This part closes the rear of a hoist motor, carries the shaft's rear bearing and holds a brake. All heights run outward from the frame's end face. The frame takes a 130 mm spigot, 4 mm deep, and has four M5 tie rods on a 138 mm circle, at 45° to the axes. The bearing, 52 mm across and 15 mm wide, goes in from the motor side, lies between 5 and 20 mm, and is kept in by a 52 mm circlip. A flat friction plate, 142 mm across with a 60 mm bore, lies on the outer face at 29 mm. Three M6 screws on a 112 mm circle, at 90°, 210° and 330°, enter that face by 9 mm when new and 13 mm when the brake is worn, each pulling with 8.3 kN. A turning collar of 53 mm reaches down to 24.7 mm. Inside it a toothed hub, 45 mm across, turns with the shaft from 21 mm outward. The brake's torque is 23 Nm at most. The hall is damp, and 3,000 are needed a year.

The shape is a hollow disc with bosses and lugs, so I sand cast it in iron and machine the fits. Spigot and bearing seat are turned in one chucking, because their common axis centres the rotor.

The disc under the friction plate is 10 mm thick. The M6 holes are 18 mm deep, to leave room for the screws as they sink, and would break through. Three pads of 16 mm carry on behind the disc and close them. New screws still hold over 9 mm, one and a half diameters.

The bearing rests against a lip 2.5 mm thick, with the circlip's groove on the motor side. The lip's bore of 46.4 mm clears the turning hub by 0.7 mm all round. Above the lip, a 58 mm well clears the turning collar by 2.5 mm all round. The tie rods go into blind M5 holes, whose edges lie 1.5 mm outside the spigot, which is tight. Eight lugs stand round the rim. The casting is drafted by 2° or more and painted outside the fits.

CAD program (FreeCAD, mm):

```python
"""End shield. z = 0 is the spigot's end, so each z is 4 mm more than the height from the frame's end face."""

import FreeCAD as App
import Part
from FreeCAD import Vector
from math import atan, cos, degrees, hypot, radians, sin, tan

edge = 0.5  # chamfer on turned edges
cast_draft, floor_round = 2, 2  # on the sand casting
screw_r = 56
screw_d = 6
screw_angles = (90, 210, 330)
shield_h, shield_r, shield_top_r, shoulder_round = 33, 75, 72, 1
lugs, lug_r, lug_top, lug_tip, lug_root, lug_round = 8, 86, 14, 14, 23, 1
spot_r, spot_d, spot_depth = 79.5, 6, 1.5
spigot_d, spigot_h = 130, 4  # to suit the motor's frame, which differs by make
hollow_r, nave_r, ceiling = 60, 35, 23
pad_d = 16
pad_z = 10
screw_hole = 18
rod_r = 69
rod_d = 5
rod_hole = 13
rod_angles = (45, 135, 225, 315)
bearing_d = 52
bearing_w = 15
nave_z, bearing_z, lip_d, well_d, well_z = 1, 9, 46.4, 58, 26.5
clip_d = 55
clip_groove = 2.15
hub_z = bearing_z + bearing_w
flare = (ceiling - spigot_h) * tan(radians(cast_draft))
z_axis = Vector(0, 0, 1)


def around(shape, r, angles, z=0):
    """Copies of the shape at radius r and height z, each turned to its angle."""
    return [shape.translated(Vector(r, 0, z)).rotated(Vector(), z_axis, a) for a in angles]


def turned(points, seam=0):
    """A solid of revolution with the outline (radius, z) and its seam at the given angle."""
    outline = [Vector(r, 0, z) for r, z in points + points[:1]]
    solid = Part.Face(Part.makePolygon(outline)).revolve(Vector(), z_axis, 360)
    return solid.rotated(Vector(), z_axis, seam)


def drilled(d, depth):
    """A blind hole that rises from z = 0 and ends in the point of a 140 degree drill."""
    return turned([(0, 0), (d / 2, 0), (d / 2, depth), (0, depth + d / 2 * tan(radians(20)))])


def lug_blank():
    """A lug along +x with draft on its sides and round corners at its tip."""
    slope = (lug_root - lug_tip) / 2 / (lug_r - (shield_r - 3))
    lean = atan(slope)
    corner_r = lug_round * 1.5
    height = lug_top - spigot_h
    draft = height * tan(radians(cast_draft))
    centre_x = lug_r - corner_r
    centre_y = lug_tip / 2 + corner_r * slope - corner_r / cos(lean)

    def section(z, inset):
        r = corner_r - inset
        half = [
            (shield_r - 3 + inset, lug_root / 2 - inset * slope - inset / cos(lean)),
            (centre_x + r * sin(lean), centre_y + r * cos(lean)),
            (centre_x, centre_y),
            (centre_x + r, centre_y),
        ]
        return [Vector(x, y, z) for x, y in half] + [Vector(x, -y, z) for x, y in reversed(half)]

    # the core is notched to the centres of the round corners
    low, high = section(spigot_h, 0), section(lug_top, draft)
    faces = [Part.Face(Part.makePolygon(ring + ring[:1])) for ring in (low, high)]
    for i in range(len(low)):
        side = [low[i - 1], low[i], high[i], high[i - 1], low[i - 1]]
        faces.append(Part.Face(Part.makePolygon(side)))
    core = Part.Solid(Part.Shell(faces))

    sweep = 90 - degrees(lean)
    corners = []
    for centre, start in ((low[2], 0), (low[5], -sweep)):
        corner = Part.makeCone(corner_r, corner_r - draft, height, centre, z_axis, sweep)
        corners.append(corner.rotated(centre, z_axis, start))
    return core.multiFuse(corners).removeSplitter()


def shield_casting():
    """The end shield from its flange up, before any hole is cut."""
    lug = lug_blank()
    rim = [e for e in lug.Edges if e.CenterOfMass.z > lug_top - 0.01 and e.CenterOfMass.x > shield_r]
    lug = lug.makeFillet(lug_round, rim)

    # the seam lies midway between two lugs, clear of their roots
    casting = turned(
        [(0, spigot_h), (shield_r, spigot_h), (shield_top_r, shield_h), (0, shield_h)],
        180 / lugs,
    )
    casting = casting.multiFuse(around(lug, 0, [i * 360 / lugs for i in range(lugs)])).removeSplitter()

    # the roots of the lugs, where they meet the cone
    roots = [
        e for e in casting.Edges
        if spigot_h + 1 < e.CenterOfMass.z < lug_top + 1
        and hypot(e.CenterOfMass.x, e.CenterOfMass.y) < shield_r + 1
    ]
    casting = casting.makeFillet(floor_round, roots)
    shoulder = [e for e in casting.Edges if e.CenterOfMass.z > shield_h - 0.01]
    casting = casting.makeFillet(shoulder_round, shoulder)

    # the seam lies behind a pad
    hollow = turned(
        [(nave_r - flare, spigot_h), (hollow_r + flare, spigot_h), (hollow_r, ceiling), (nave_r, ceiling)],
        screw_angles[0],
    )
    pad_h = ceiling - pad_z
    pad = turned([(0, 0), (pad_d / 2 - 1, 0), (pad_d / 2, pad_h), (0, pad_h)])
    for tool in around(pad, screw_r, screw_angles, pad_z):
        hollow = hollow.cut(tool)
    floor = [e for e in hollow.Edges if e.CenterOfMass.z > ceiling - 0.01]
    casting = casting.cut(hollow.makeFillet(floor_round, floor))

    spot = turned([(0, -spot_depth), (spot_d / 2, 0), (0, 0)])
    for tool in around(spot, spot_r, (0, 180), lug_top):
        casting = casting.cut(tool)
    return casting


mouth_r, seat = hollow_r + flare, bearing_d / 2
spigot = turned([(mouth_r, 0), (spigot_d / 2 - edge, 0), (spigot_d / 2, edge), (spigot_d / 2, spigot_h), (mouth_r, spigot_h)])
nave = Part.makeCylinder(nave_r - flare, spigot_h - nave_z, Vector(0, 0, nave_z))
bore = turned([(0, nave_z), (seat + edge, nave_z), (seat, nave_z + edge), (seat, hub_z), (lip_d / 2, hub_z),
               (lip_d / 2, well_z), (well_d / 2, well_z), (well_d / 2, shield_h), (0, shield_h)])
groove = Part.makeCylinder(clip_d / 2, clip_groove, Vector(0, 0, bearing_z - clip_groove))

part = shield_casting().fuse(spigot).fuse(nave).cut(bore).cut(groove)

screw = drilled(screw_d, screw_hole).rotated(Vector(), Vector(1, 0, 0), 180)
for tool in around(screw, screw_r, screw_angles, shield_h):
    part = part.cut(tool)

rod = drilled(rod_d, rod_hole)
for tool in around(rod, rod_r, rod_angles, spigot_h):
    part = part.cut(tool)

result = part
Part.show(result)
```
